A cable box on a robot's elbow needs its rear closed. Positions are (across, up) from the forearm's roll axis, seen from behind with "across" toward the conduit side. The box's rim is four arcs joined by tangents, given as centre and radius: (96, 30) 14.6; (−14, 30) 14.6; (2, −36) 30.6; (96, −52) 14.6. Its opening spans −21 to 103 across and −59 to 37 up. M5 threads lie at (101, 35), (−19, 35), (−15, −53) and (101, −57).

The lid carries three fittings with lock nuts inside: a cable gland M25 × 1.5 (9 mm of thread, nut 4 thick, 29 across flats), a user socket M16 × 1.5 (nut 19) and an air outlet M14 × 1 (nut 17). Fitters tighten them by spanner. Liquid sealant, IP54, 400 a year.

This is a flat plate with holes, so it is laser cut from S235. At 3 mm, the sheet and the gland's 4 mm nut use 7 of the 9 mm of thread.

The outline follows the rim 0.1 mm inside it. That makes the lid 139 × 111 mm. The M5 screws let it shift 0.25 mm in their holes, so an edge can stand out by 0.15 mm, and by more where the cast rim is undersize. The lid's edges are therefore to be broken after cutting.

The holes are 25.4 mm for the gland at (6, 10), 16.3 for the socket at (56, 20) and 14.3 for the air outlet at (14, −36). All nuts fall inside the opening, with at least 20 mm between their corners for a spanner.

Four 5.5 mm holes match the threads. The longest span between screws is 120 mm, which is wide for thin sheet on sealant, so this joint should be checked in the splash test.

CAD program (FreeCAD, mm):

```python
"""Elbow lid."""

import math
import FreeCAD as App
import Part
from FreeCAD import Vector


def polar(r, angle, about=(0, 0)):
    return about[0] + r * math.cos(math.radians(angle)), about[1] + r * math.sin(math.radians(angle))


CLEAR = {3: 3.4, 4: 4.5, 5: 5.5, 6: 6.6, 8: 9, 10: 11, 12: 13.5}
PLATE_T = 3
CABLE_BOX = ((96, 30, 16), (-14, 30, 16), (2, -36, 32), (96, -52, 16))
LID_BOLTS = ((101, 35), (-19, 35), (-15, -53), (101, -57))
J4_GLAND = (6, 10)
AIR_OUTLET = (14, -36)
USER_SOCKET = (56, 20)


def tangents(outline):
    """Start, middle and end of each arc of an outline."""
    ways = [math.degrees(math.atan2(b[1] - a[1], b[0] - a[0]) - math.acos((a[2] - b[2]) / math.dist(a[:2], b[:2]))) for a, b in zip(outline, outline[1:] + outline[:1])]
    arcs = []
    for (u, v, r), come, go in zip(outline, ways[-1:] + ways, ways):
        turn = (go - come) % 360
        arcs.append([polar(r, come + turn * t, (u, v)) for t in (0, 0.5, 1)])
    return arcs


def contour(outline):
    arcs = [[Vector(u, v, 0) for u, v in arc] for arc in tangents(outline)]
    edges = []
    for arc, onward in zip(arcs, arcs[1:] + arcs[:1]):
        edges.append(Part.Arc(*arc).toShape())
        edges.append(Part.LineSegment(arc[2], onward[0]).toShape())
    return Part.Wire(edges)


outline = [(u, v, r - 1.5) for u, v, r in CABLE_BOX]
holes = [(LID_BOLTS, CLEAR[5]), ((AIR_OUTLET,), 14.3), ((USER_SOCKET,), 16.3), ((J4_GLAND,), 25.4)]

piece = Part.Face(contour(outline)).extrude(Vector(0, 0, PLATE_T))
for points, d in holes:
    for u, v in points:
        piece = piece.cut(Part.makeCylinder(d / 2, PLATE_T + 2, Vector(u, v, -1)))

result = piece
Part.show(result)
```
